- Carries a servo motor's rotor and drives a belt pulley.
- x = 0 at the motor's mounting face, positive toward the pulley.
- Pulley: bore 28 mm, 50 mm long, stops at x = 4; key 8 x 7 x 40 mm held by an M3 screw.
- Seal lip: on 30 mm diameter, between x = -3 and 1.
- Front bearing: bore 30 mm, x = -28 to -12, to be held both ways.
- Rotor core with end plates: bore 36 mm, x = -207 to -49, pressed on from the rear.
- Rear bearing: bore 20 mm, x = -260 to -246, pushed forward with 130 N.
- Resolver rotor: bore 12.7 mm, x = -310 to -286, then a washer and an M12 x 1 nut.
- Loads: 1,000 N across at x = 29; 35 N m; 500 N endwise; 2,000 rpm.
- 400 a year.

Everything goes on from one end or the other, so diameters fall both ways from a 39 mm collar. The collar's front face stops the front bearing, its rear face the rotor core.

The belt bends the shaft most at the front bearing's centre: 1,000 N × 49 mm = 49 N m, which is 18 MPa on 30 mm. The circlip groove sees about as much. C45 is ample and can be hardened under the seal. All seats but the core's are ground, and for that the shaft must run between centres. Each end has a 60° centre hole for this, 2.5 mm with a 5.3 mm mouth; without them nothing would carry the 374 mm shaft in the grinder.

A circlip groove, 0.7 mm deep at x = -12, locks the bearing's other side. Seal and bearing share one ground diameter, so the bearing is pressed over the seal track and must go on clean.

The core seat is 36.04 mm over a straight knurl, which is not drawn, for a press fit. The rear bearing rests on a 26 mm waist. The tail is 12.68 mm for the resolver, with a relief before its thread. The keyway is 4 mm deep and runs out through the shaft's end.

The part in CadQuery (millimetres):

```python
"""Shaft, built along Z. z and the names that end in _X are the brief's x: 0 in the mounting face, positive toward the pulley.

The keyway looks toward -Y.
"""

from math import radians, tan
import cadquery as cq

CORE_PRESS = 0.04  # on a straight knurl, which takes up the scatter of the punched bores
BEARING_FIT = 0.01  # k5 journals
LEAD_IN = 0.5
PITCH = {3: 0.5, 4: 0.7, 6: 1, 8: 1.25}
TAP_DRILL = {3: 2.5, 4: 3.3, 6: 5, 8: 6.8}
DRILL_POINT = 140
PILOT_H = 3
FRONT_BEARING, FRONT_BEARING_X = (30, 62, 16), -28  # 6206
REAR_BEARING, REAR_BEARING_X = (20, 47, 14), -260  # 6204
CIRCLIP_GROOVE_D = 28.6
CIRCLIP_GROOVE_W = 1.6
CIRCLIP_X = FRONT_BEARING_X + FRONT_BEARING[2]
SHEET_T = 0.5
SHEETS = 300
STACK_L = SHEETS * SHEET_T
STACK_FRONT_X = -53
STACK_X = STACK_FRONT_X - STACK_L
CORE_BORE = 36
BALANCE_T = 4
SHAFT_D, SEAT_L = 28, 50  # IEC 60072 diameter, 28 j6
SHOULDER_X, SHOULDER_CHAMFER = PILOT_H + 1, 0.3  # a hub stops here, clear of pilot and seal
SHAFT_L = SHOULDER_X + SEAT_L
KEY_W, KEY_H, KEY_L = 8, 7, 40  # DIN 6885
KEYWAY_DEPTH, KEYWAY_X = 4, 9
KEY_X, KEYWAY_FLOOR = KEYWAY_X + KEY_L / 2, SHAFT_D / 2 - KEYWAY_DEPTH
KEY_M = 3
KEY_THREAD = 6
COLLAR_D, WAIST_D, NECK_D = 39, 26, 18
TAIL_M = 12
SHAFT_END_X = -320
CENTRE_D, CENTRE_MOUTH_D, CENTRE_DEPTH, CENTRE_ANGLE = 2.5, 5.3, 5.5, 60  # the seats are ground between centres
RESOLVER_X = -286
RESOLVER_ROTOR_L = 24
RESOLVER_BORE = 12.7
RESOLVER_NUT_X = RESOLVER_X - RESOLVER_ROTOR_L


def turned(corners):
    """A solid revolved about Z, through corners (radius, z)."""
    return cq.Workplane("XZ").polyline(corners).close().revolve(360, (0, 0), (0, 1))


def ring(bore, d, z0, z1):
    return turned([(bore / 2, z0), (d / 2, z0), (d / 2, z1), (bore / 2, z1)])


def drilled_depth(m, thread):
    return thread + 3 * PITCH[m]


def point_length(d):
    return d / 2 / tan(radians(DRILL_POINT / 2))


def tapped_hole(m, thread):
    d, depth = TAP_DRILL[m], drilled_depth(m, thread)
    return turned([(0, 0), (m / 2, 0), (m / 2, -thread), (d / 2, -thread), (d / 2, -depth), (0, -depth - point_length(d))])


def centre_hole():
    r, mouth = CENTRE_D / 2, CENTRE_MOUTH_D / 2
    cone = (mouth - r) / tan(radians(CENTRE_ANGLE / 2))
    return turned([(0, 0), (mouth, 0), (r, -cone), (r, -CENTRE_DEPTH), (0, -CENTRE_DEPTH - point_length(CENTRE_D))])


def step_up(d, z, way, chamfer=LEAD_IN):
    """The chamfered start of an outside diameter that runs from z toward way."""
    return [(d / 2 - chamfer, z), (d / 2, z + way * chamfer)]


FRONT_JOURNAL_D, REAR_JOURNAL_D = FRONT_BEARING[0] + BEARING_FIT, REAR_BEARING[0] + BEARING_FIT
CORE_SEAT_D, RESOLVER_SEAT_D = CORE_BORE + CORE_PRESS, RESOLVER_BORE - 0.02
COLLAR_X, CORE_SEAT_X = STACK_FRONT_X + BALANCE_T, STACK_X - BALANCE_T - 2
WAIST_X, NECK_X = REAR_BEARING_X + REAR_BEARING[2], REAR_BEARING_X - 1
THREAD_X = RESOLVER_NUT_X + 1
THREAD_RELIEF_D, THREAD_RELIEF_W = 10.4, 2.5
SHAFT_FRONT = [*step_up(SHAFT_D, SHAFT_L, -1, 1), (SHAFT_D / 2, SHOULDER_X), *step_up(FRONT_JOURNAL_D, SHOULDER_X, -1, SHOULDER_CHAMFER),
               (FRONT_JOURNAL_D / 2, FRONT_BEARING_X), *step_up(COLLAR_D, FRONT_BEARING_X, -1, 1)]
SHAFT_REAR = [*step_up(TAIL_M, SHAFT_END_X, 1, 0.8), (TAIL_M / 2, THREAD_X), (RESOLVER_SEAT_D / 2, THREAD_X + 1), (RESOLVER_SEAT_D / 2, RESOLVER_X),
              *step_up(NECK_D, RESOLVER_X, 1), (NECK_D / 2, NECK_X), *step_up(REAR_JOURNAL_D, NECK_X, 1), (REAR_JOURNAL_D / 2, WAIST_X),
              *step_up(WAIST_D, WAIST_X, 1), (WAIST_D / 2, CORE_SEAT_X), *step_up(CORE_SEAT_D, CORE_SEAT_X, 1, 1), (CORE_SEAT_D / 2, COLLAR_X),
              (COLLAR_D / 2, COLLAR_X)]

# the fillet is where the waist meets the core seat
waist_r = WAIST_D / 2 + 0.5
waist_end = cq.selectors.BoxSelector(
    (-waist_r, -waist_r, CORE_SEAT_X - 0.1), (waist_r, waist_r, CORE_SEAT_X + 0.1), boundingbox=True
)
keyway = (
    cq.Workplane("XZ", origin=(0, -KEYWAY_FLOOR, SHAFT_L))
    .slot2D(2 * (SHAFT_L - KEYWAY_X), KEY_W, 90)
    .extrude(KEY_H)
)

shaft = (
    turned([(0, SHAFT_L), *SHAFT_FRONT, *reversed(SHAFT_REAR), (0, SHAFT_END_X)])
    .edges(waist_end)
    .fillet(2)
    .cut(ring(CIRCLIP_GROOVE_D, COLLAR_D, CIRCLIP_X, CIRCLIP_X + CIRCLIP_GROOVE_W))
    .cut(ring(THREAD_RELIEF_D, NECK_D, THREAD_X - THREAD_RELIEF_W, THREAD_X))
    .cut(keyway)
    .cut(tapped_hole(KEY_M, KEY_THREAD).rotate((0, 0, 0), (1, 0, 0), 90).translate((0, -KEYWAY_FLOOR, KEY_X)))
    .cut(centre_hole().translate((0, 0, SHAFT_L)))
    .cut(centre_hole().rotate((0, 0, 0), (1, 0, 0), 180).translate((0, 0, SHAFT_END_X)))
)

result = shaft
```
